A folding table leg swings on two pivots in line. This part joins the leg's head tube to one pivot. Datum: the pivot's axis, which runs front to back.

- Head tube: 30 mm square, steel, with 2.4 mm corners. Its near face is 52 mm from the axis. Its upper side touches the table's board, 12 mm above the axis.
- The leg swings through 90° under that board.
- An M6 bolt passes through. A friction washer, 18 mm outside, presses on each side with 3.2 kN to hold the folded leg.
- The friction gives up to 10 N m at each pivot.
- With the leg open, a push on the table loads a pivot with up to 350 N along the board and 350 N at right angles to it.
- The washers need bare, flat metal; the rest is painted with the leg.
- 40,000 a year.

A flat plate is all this needs: 3 mm S235, pierced and blanked in one stroke, then MIG welded to the tube.

At the tube it is 25.5 mm high, which uses practically all of the flat between the corner radii for the weld. It tapers to about 21 mm at the pivot, enough to back the 18 mm washers fully. The end is rounded with 9 mm radii, so the corner that passes under the board swings at 10.4 mm from the axis, with 1.6 mm to spare; a square one would reach 14 mm and jam.

The bolt hole is 6.4 mm. The open leg loads the plate most, at the tube, where the plate's middle lies 2.75 mm below the axis. With the pivot's friction acting the same way as the push, that is (350 x 52 + 350 x 2.75 + 10 000) / 325 + 350 / 76 = 94 MPa, against a yield point of 235 MPa.

It is powder coated with the leg. A plug masks both friction faces, since paint under the washers would change the grip.

The part in OpenSCAD (millimetres):

```openscad
// Long lug, for the table's left leg.
//
// The origin lies on the head tube's near face, level with the pivot, whose axis is at x = 52.

$fn = 96;

TUBE = 30;
PIVOT_HOLE = 6.4;
PIVOT_REACH = 67;  // the right leg folds first, the left one lies over it
LUG_T = 3;
LUG_W = 20;
LUG_ROOT = 25.5;
TIP_R = 9;

pivot_x = PIVOT_REACH - TUBE / 2;
tip = pivot_x + LUG_W / 2;
root_top = [0, LUG_W / 2];
root_bottom = [0, LUG_W / 2 - LUG_ROOT];

// Rounded at the tip, sharp at the root
module lug_outline() {
    hull() {
        offset(r = TIP_R)
            offset(delta = -TIP_R)
                polygon([root_top, root_bottom, [tip, -LUG_W / 2], [tip, LUG_W / 2]]);
        polygon([root_top, root_bottom, [pivot_x, 0]]);
    }
}

rotate([90, 0, 0])
    linear_extrude(height = LUG_T, center = true)
        difference() {
            lug_outline();
            translate([pivot_x, 0])
                circle(d = PIVOT_HOLE);
        }
```
